Front panel of a vacuum gauge, 3,000 a year. It hides the circuit board and shields it electrically.

Positions are from the gauge's axis, in mm:
- It is held between two rims 0.91 apart, inside a 70.7 bore that centres it.
- Four snap hooks pass it, at radii 33.8 to 35.3, where x is ±21.5 to ±27.5, above and below. They spring 0.5 inward.
- Connector shell, D-shaped, 26.1 × 9.2, at (0, −17); hex posts, 5.5 over corners, at (±16.66, −17).
- Lamp holders, 4.8 diameter, enter it at (3.2, 18.7) and (18.2, 18.7).
- Adjusting screws with 2.8 heads at (−4.3, 18.7) and (10.7, 18.7); a third, deeper, at (−19, 18.7).
- Test jacks, 4.8 diameter, end 0.7 behind it at (−12.5, −5), (0, −5) and (12.5, −5), for 2.03 probes.
- An earthing spring presses on its back at (−3.5, −25.3).
- Other adjusters behind it must stay covered.

The plate has to shield, so it is metal: 5052 aluminium in the 0.91 mm stock gauge, which fills the space between the rims. It is flat with many openings, so it is laser cut. Only the front is painted; the back stays bare for the earthing spring.

The disc is 70.4 mm, 0.15 mm a side inside the bore. Four notches let the hooks through. Their floor is at 32.5 mm radius, 1.3 mm inside the hooks, so 0.8 mm remains when a hook springs in.

The connector's window follows the D shape with 0.3 mm all round. A 6 mm slot across it passes the two posts, so shell and posts share one opening.

The lamp holes are 5.1 mm, a close fit round the 4.8 mm holders. Screws and jacks get 4 mm holes: wide enough for a screwdriver or a probe, yet smaller than the jacks, whose edges stay hidden. There are no other holes, so the remaining adjusters are covered.

CAD program (CadQuery, mm):

```python
"""Face plate."""

import math

import cadquery as cq

PLAY, EDGE = 0.1, 0.3
HOOK_PITCH = 49
HOOK_W = 6
BEAD_H = 0.6
FACE_D, FACE_T = 70.4, 0.91
ACCESS_D, LAMP_HOLE, POST_HOLE = 4, 5.1, 6
ROW_Y, ROW_X, ROW_PITCH = 18.7, -4.3, 7.5
JACK_Y, JACK_PITCH = -5, 12.5
ZERO_AT = (-19, ROW_Y)
TRIPS = [(ROW_X + k * ROW_PITCH, ROW_Y) for k in (0, 2)]
LAMPS = [(ROW_X + k * ROW_PITCH, ROW_Y) for k in (1, 3)]
JACKS = [(k * JACK_PITCH, JACK_Y) for k in (-1, 0, 1)]
DSUB_Y = -17
SHELL = (26.1, 9.2, 3)
POST_PITCH = 33.32
BOARD_D = 65


def bore(d, at):
    return cq.Workplane("XY").pushPoints(at).circle(d / 2).extrude(FACE_T)


def d_shape(grow):
    """The plug's shell with its 10 degree flanks, grown all round."""
    w, h, r = SHELL
    top, y = w / 2 - r, h / 2 - r
    bottom = top - 2 * y * math.tan(math.radians(10))
    return (
        cq.Workplane("XY", origin=(0, DSUB_Y, 0))
        .polyline([(-bottom, -y), (bottom, -y), (top, y), (-top, y)])
        .close()
        .offset2D(r + grow)
        .extrude(FACE_T)
    )


# the bezel's bore centres the plate, and the hooks stand in its notches with room to spring inward
notches = (
    cq.Workplane("XY")
    .rarray(HOOK_PITCH - BEAD_H, 1, 2, 1)
    .rect(HOOK_W + BEAD_H + 4 * PLAY, FACE_D)
    .extrude(FACE_T)
    .cut(cq.Workplane("XY").circle(BOARD_D / 2).extrude(FACE_T))
)
plate = (
    cq.Workplane("XY")
    .circle(FACE_D / 2)
    .extrude(FACE_T)
    .cut(notches)
    .edges("|Z")
    .filter(lambda e: abs(e.Center().y) > HOOK_W)
    .fillet(EDGE)
)

posts = (
    cq.Workplane("XY", origin=(0, DSUB_Y, 0))
    .slot2D(POST_PITCH + POST_HOLE, POST_HOLE)
    .extrude(FACE_T)
)

result = (
    plate.cut(d_shape(0.3))
    .cut(posts)
    .cut(bore(ACCESS_D, [ZERO_AT, *TRIPS, *JACKS]))
    .cut(bore(LAMP_HOLE, LAMPS))
)
```
